Corner post for the welded frame of an outdoor switchgear cabinet. This hand stands in two diagonal corners: seen from outside, facing the bolted face, the cabinet's side is on the right. Heights are above ground; widths count from the post's side face.

- It stands on the floor at 117 and reaches the roof seat at 2,385.
- A 3 mm side sheet wraps its outer corner and is located by it alone.
- M8 bolts enter the bolted face 20 mm from the side, at 135, 205, 262, 519, 796, 1,073, 1,212, 1,351, 1,628, 1,905, 2,122, 2,182 and 2,318. The front corner uses seven of these. Only the outside can be reached.
- Two M5 screws enter 16 mm from the side, at 2,280 and 2,356.
- A lifting block in its head holds an eye bolt 49 mm from the side face and 30 mm from the bolted face. It pulls up with 900 x 9.81 / 4 = 2.2 kN.
- On the bolted face, stay within 65 mm of the side.
- 600 a year, two per cabinet.

A plain angle answers most of this: two outside faces locate the side sheet, and the open inside takes the lifting block. I laser-cut it from 4.76 mm steel and fold it once, to legs of 57 mm and a height of 2,268 mm. All the holes come with the cut, so thirteen bolt positions add no drilling.

Nobody can hold a nut behind the closed panels. The thirteen holes are therefore 10.5 mm and centre M8 weld nuts on the inside. At 20 mm from the side face, a nut's corners still clear the inside bend by 2 mm. Two holes near the head are tapped M5 for the small screws.

Lifting hardly loads the section. Beside a nut hole about 455 mm² remain, so 2.2 kN gives 5 MPa of direct tension. The eye bolt also pulls about 33 and 14 mm off the angle's centroid. If the post took that bending alone, the stress would peak at about 35 MPa, at the edge of the bolted leg; S235 steel yields at 235 MPa.

The rear corner needs every hole and the front one seven, so one cut pattern serves both. Powder coating follows welding, with the threads masked.

The part in build123d (millimetres):

```python
"""Corner post B."""

from itertools import pairwise
from build123d import *

LEAF = 0.76
THIN = 1.52
STRIP = 1.9
SHEET = 3.04
PLATE = 4.76
BAR = 6.35
BEND_R = {LEAF: 1.6, THIN: 1.6, STRIP: 2, SHEET: 3.2, PLATE: 5, BAR: 8}
NUT_HOLE = {5: 7, 6: 8, 8: 10.5}  # centres a DIN 929 weld nut
HALF = 457
EAVE = 2385
INSIDE = HALF - SHEET
SKID_H = 76
CHANNEL_H = 38
BASE_TOP = SKID_H + CHANNEL_H
FLOOR = BASE_TOP + SHEET
POST_LEG = 57
BOLT_X = 434
TOP_ROW, MID_ROW, LOW_ROW = 2122, 1212, 262
UPPER_VENT_ZS, LOWER_VENT_ZS = (2318, 2182), (205, 135)
UPPER_COVER_ZS, LOWER_COVER_ZS = (TOP_ROW, 1905, 1628, 1351, MID_ROW), (1073, 796, 519, LOW_ROW)
POST_ZS = UPPER_VENT_ZS + UPPER_COVER_ZS + LOWER_COVER_ZS + LOWER_VENT_ZS
SCREW_X, SCREW_ZS = 438, (2356, 2280)
PZ = (0, 0, 1)


def at_y(y):
    return Plane.XZ.offset(-y)


def at_z(z):
    return Plane.XY.offset(z)


def folded(plane, points, t, radii=None):
    """Section of a folded sheet. The points follow one face; the metal lies to their left."""
    face = [Vector(p) for p in points]
    ways = [(b - a).normalized() for a, b in pairwise(face)]
    lefts = [Vector(-w.Y, w.X) for w in ways]
    back = [p + (m + n) * (t / (1 + m.dot(n))) for p, m, n in zip(face, lefts[:1] + lefts, lefts + lefts[-1:])]
    bends = list(zip(radii or [BEND_R[t]] * len(ways), (a.cross(b).Z > 0 for a, b in pairwise(ways))))
    with BuildSketch(plane) as sketch:
        with BuildLine():
            FilletPolyline(face, radius=[r + t if outer else r for r, outer in bends])
            FilletPolyline(back, radius=[r if outer else r + t for r, outer in bends])
            Line(face[0], back[0])
            Line(face[-1], back[-1])
        make_face()
    return sketch.sketch


def discs(plane, d, points=((0, 0),)):
    with BuildSketch(plane) as sketch:
        with Locations(*points):
            Circle(d / 2)
    return sketch.sketch


def cut(sketch, depth=20):
    extrude(sketch, depth, both=True, mode=Mode.SUBTRACT)


def holes(plane, d, points=((0, 0),), depth=20):
    cut(discs(plane, d, points), depth)


def make_corner_post_a():
    with BuildPart() as part:
        extrude(folded(at_z(FLOOR), [(0, POST_LEG), (0, 0), (POST_LEG, 0)], PLATE), EAVE - FLOOR, PZ)
        holes(at_y(0), NUT_HOLE[8], [(INSIDE - BOLT_X, z) for z in POST_ZS])
        holes(at_y(0), 5, [(INSIDE - SCREW_X, z) for z in SCREW_ZS])
    return part.part


piece = make_corner_post_a()
about = Plane.YZ

with BuildPart() as part:
    add(piece)
    mirror(about=about, mode=Mode.REPLACE)

result = part.part
```
